Disinfectant is poured from a canister into this pocket behind a robot's front door, and must run into the tank's filler pipe. The pipe is 50 mm outside and ends 566 mm above the floor, 102 mm ahead of the robot's centre. The shell's opening is 128 mm wide, narrows downward to a 40 mm radius with its lowest point at 605 mm, and is sealed by foam squeezed to 4 mm behind the shell. The door shuts 10 mm behind the skin, in a plane that leans back 4.4 degrees. A frame plate at 723 to 727 mm leaves a notch 126 mm wide, whose rear edge is 65 mm ahead of the centre. A fan at 646 mm must never be flooded, and the door's light needs a cable way. 100 a year.

Everything poured in has to find the pipe, so the pocket's floor falls 15 degrees to the back and ends in a funnel 60 mm across at its mouth. Under the funnel a socket 12 mm deep, bored 50.3 mm, takes the pipe.

If the tank is overfilled, the liquid leaves over the front sill at about 608 mm, some 40 mm below the fan. Round the opening a lip reaches 9 mm past its edge and presses the foam on the shell. The walls' front edge lies in the door's plane, as the step on which the door shuts. The cable passes a 6 mm hole high in the back, above any liquid.

Funnel, sloping floor and outward lip would not draw from a simple mould, so the well is sintered in PA12 with 2 mm walls. Sintered nylon is slightly porous, and epoxy paint seals it.

CAD program (FreeCAD, mm):

```python
"""Filler well. The pocket behind the door is the tank's funnel. Its sill lies lower than the fan, so too much runs out at the front."""

import math
import FreeCAD as App
import Part
from FreeCAD import Vector

WALL = 3
RING_POINTS = 72
BODY_Z = 300
CORE_TOP = 1065
JACKET = ((BODY_Z, 214, -230, 228, 4.6), (1000, 192, -202, 202, 3.9))
CORE = ((530, 191, -209, 190, 3.5), (CORE_TOP, 166, -168, 158, 3.3))
COLLAR = [(0, 457, 530), (15, 464, 537), (30, 505, 568), (45, 612, 655), (60, 732, 765), (75, 832, 860), (90, 918, 941), (102, 980, 996), (112, 1000, 1012), (180, 1000, 1012)]
EASE = 4
DOOR_Z, DOOR_HALF, DOOR_FLANK_R, DOOR_TIP_R, DOOR_RISE = 740, 64, 240, 40, 185  # the shield: where its flanks begin, and its top above that
DOOR_GAP = 1.5
DOOR_SUNK = 5
DOOR_RIM_T = 5
BODY_FLOOR_T = 3
TANK_Z = BODY_Z + BODY_FLOOR_T
TANK_H = 188
LID_Z = TANK_Z + TANK_H
FILLER_AT = (0, -102)
FILLER_D = 50
FILLER_L = 75
FILLER_TOP = LID_Z + FILLER_L
WELL_BACK = -68
WELL_WALL = 2
WELL_TOP = 883
WELL_SLOPE = 15
FUNNEL_D = 60
FUNNEL_H = 8
WELL_SOCKET = 12
WELL_LIP = 9
WELL_LIP_TOP = 870
WELL_STRIP_SQUEEZED = 4
WELL_CABLE_AT = (-42, 862)


def boss(d, z0, z1, place=(0, 0)):
    return Part.makeCylinder(d / 2, z1 - z0, Vector(*place, z0))


def turned(*profile):
    """A solid of revolution about z through points (radius, z)."""
    points = [Vector(r, 0, z) for r, z in profile]
    return Part.Face(Part.makePolygon(points + points[:1])).revolve(Vector(0, 0, 0), Vector(0, 0, 1), 360)


def slab(xs=(-400, 400), ys=(-400, 400), zs=(0, 1300)):
    return Part.makeBox(*(b - a for a, b in (xs, ys, zs)), Vector(xs[0], ys[0], zs[0]))


ANGLES = [(90 - 360 * k / RING_POINTS) % 360 - 180 for k in range(RING_POINTS)]  # from the front; a ring starts on the left flank


def smooth(rows, x, column=1):
    """A smooth curve through a table's rows, level at both ends."""
    xs, ys = [r[0] for r in rows], [r[column] for r in rows]
    rates = [(d - c) / (b - a) for a, b, c, d in zip(xs, xs[1:], ys, ys[1:])]
    slopes = [0, *(2 * p * q / (p + q) if p * q > 0 else 0 for p, q in zip(rates, rates[1:])), 0]
    k = max(i for i in range(len(xs) - 1) if xs[i] <= x)
    h = xs[k + 1] - xs[k]
    t = (x - xs[k]) / h
    return (1 + 2 * t) * (1 - t) ** 2 * ys[k] + t * (1 - t) ** 2 * h * slopes[k] + t * t * (3 - 2 * t) * ys[k + 1] + t * t * (t - 1) * h * slopes[k + 1]


def on_section(section, angle):
    z, half, front, rear, n = section
    s, c = math.sin(math.radians(angle)), math.cos(math.radians(angle))
    r = (abs(s) ** n + abs(c) ** n) ** (-1 / n)
    return Vector(half * r * s, (front + rear) / 2 - (rear - front) / 2 * r * c, z)


def at_height(p, q, z):
    return p + (q - p) * ((z - p.z) / (q.z - p.z))


def ring(wall, height):
    """Points round a wall, at one height or at a height that follows the angle from the front."""
    return [at_height(*(on_section(s, a) for s in wall), height(abs(a)) if callable(height) else height) for a in ANGLES]


def front_edge(points):
    """The front half of a ring, as a smooth curve."""
    half = RING_POINTS // 2
    curve = Part.BSplineCurve()
    curve.interpolate(Points=points[half:] + points[:1], Parameters=[k / half for k in range(half + 1)])
    return curve.toShape()


def inset(rings, depth):
    """The rings of a skin that lies depth further in, mitred at each crease."""
    moved = []
    for i, points in enumerate(rings):
        strips = list(zip(rings[max(i - 1, 0) : i + 1], rings[max(i, 1) : i + 2]))
        row = []
        for k, p in enumerate(points):
            along = points[(k + 1) % RING_POINTS] - points[k - 1]
            normals = [along.cross(b[k] - a[k]).normalize() for a, b in strips]
            way = normals[0] + normals[1] if len(normals) == 2 else Vector(normals[0].x, normals[0].y, 0)
            row.append(p + way * (depth / way.dot(normals[0])))
        moved.append(row)
    return moved


def eased(crease, toward):
    """A ring a little way off a crease."""
    return [p + (q - p).normalize() * EASE for p, q in zip(crease, toward)]


def core_rings(past=0):
    outer = ring(JACKET, lambda a: smooth(COLLAR, a, 1))
    inner, top = ring(CORE, lambda a: smooth(COLLAR, a, 2)), ring(CORE, CORE_TOP + past)
    return [eased(inner, outer), eased(inner, top), top]


def body_room(depth):
    """The room round the door that lies deeper than depth under the body's skin."""
    lower, upper = inset(core_rings(50), depth)[1:]
    front = Part.makeRuledSurface(front_edge(lower), front_edge(upper))
    return front.common(slab((-100, 100), (-250, -100), (580, 900))).Faces[0].extrude(Vector(0, 100, 0))


CORE_LEAN = math.atan2(CORE[1][2] - CORE[0][2], CORE[1][0] - CORE[0][0])
DOOR_PLANE = App.Placement(
    at_height(on_section(CORE[0], 0), on_section(CORE[1], 0), DOOR_Z),
    App.Rotation(Vector(1, 0, 0), 90 - math.degrees(CORE_LEAN)),
)


def shield(grow):
    """The door's outline: straight sides, long flanks and a round tip."""
    drop = math.sqrt((DOOR_FLANK_R - DOOR_TIP_R) ** 2 - (DOOR_FLANK_R - DOOR_HALF) ** 2)
    turn = math.atan2(drop, DOOR_FLANK_R - DOOR_HALF)
    half, r = DOOR_HALF + grow, DOOR_FLANK_R + grow

    def flank(side, angle):
        return Vector(side * (DOOR_HALF - DOOR_FLANK_R + r * math.cos(angle)), -r * math.sin(angle), 0)

    corners = [Vector(-half, 0, 0), Vector(-half, DOOR_RISE, 0), Vector(half, DOOR_RISE, 0), Vector(half, 0, 0)]
    edges = [Part.LineSegment(a, b).toShape() for a, b in zip(corners, corners[1:])]
    edges += [
        Part.Arc(corners[-1], flank(1, turn / 2), flank(1, turn)).toShape(),
        Part.Arc(flank(1, turn), Vector(0, -drop - DOOR_TIP_R - grow, 0), flank(-1, turn)).toShape(),
        Part.Arc(flank(-1, turn), flank(-1, turn / 2), corners[0]).toShape(),
    ]
    return Part.Face(Part.Wire(edges))


WELL_SILL_Y = -193
WELL_RIM = DOOR_PLANE * App.Placement(Vector(0, 0, -DOOR_SUNK - DOOR_RIM_T), App.Rotation())


def before_the_rim(offset):
    """All that lies in front of the well's rim, from that offset on."""
    return Part.makeBox(400, 400, 100, Vector(-200, -200, offset)).transformed(WELL_RIM.toMatrix())


def opening(grow, y):
    """The door's opening in the front shell, as a face at that y."""
    place = App.Placement(Vector(0, y, DOOR_Z), App.Rotation(Vector(1, 0, 0), 90))
    return shield(grow).transformed(place.toMatrix())


def well_body(inside):
    """The door's outline, falling toward the back, and the funnel round the filler pipe."""
    fall = Vector(0, 1, -math.tan(math.radians(WELL_SLOPE)))
    rim, throat, wall = FUNNEL_D / 2 + WELL_WALL - inside, FILLER_D / 2 - 0.8, WELL_WALL - inside
    body = opening(-DOOR_GAP - inside, WELL_SILL_Y).translated(fall * -5).extrude(fall * (WELL_BACK - inside - WELL_SILL_Y + 5))
    body = body.common(slab(zs=(0, WELL_TOP - inside)))
    funnel = turned((0, -wall), (throat + 1.5 * wall, -wall), (rim, FUNNEL_H - wall / 2), (rim, 60), (0, 60))
    return body.fuse(funnel.translated(Vector(*FILLER_AT, FILLER_TOP))).removeSplitter()


def round_the_opening(inner, outer):
    """A U between two outlines of the opening, drawn through the front of the body."""
    through = Vector(0, 70, 0)
    u = opening(outer, -220).extrude(through).cut(opening(inner, -220).extrude(through))
    return u.common(slab(zs=(0, WELL_LIP_TOP)))


lip = round_the_opening(-DOOR_GAP - 1.5, WELL_LIP).common(body_room(WALL + WELL_STRIP_SQUEEZED)).common(before_the_rim(-4))

well = well_body(0).cut(before_the_rim(0))
well = well.fuse(lip).removeSplitter()
well = well.fuse(boss(FILLER_D + 2 * WELL_WALL + 0.2, FILLER_TOP - WELL_SOCKET, FILLER_TOP, FILLER_AT)).removeSplitter()
well = well.cut(well_body(WELL_WALL))
well = well.cut(shield(0).extrude(Vector(0, 0, 20)).transformed(WELL_RIM.toMatrix()))  # the door shuts on this step
well = well.cut(boss(FILLER_D + 0.3, FILLER_TOP - WELL_SOCKET, FILLER_TOP, FILLER_AT))
well = well.cut(Part.makeCylinder(3, 6, Vector(WELL_CABLE_AT[0], WELL_BACK - 5, WELL_CABLE_AT[1]), Vector(0, 1, 0)))

result = well.removeSplitter()
Part.show(result)
```
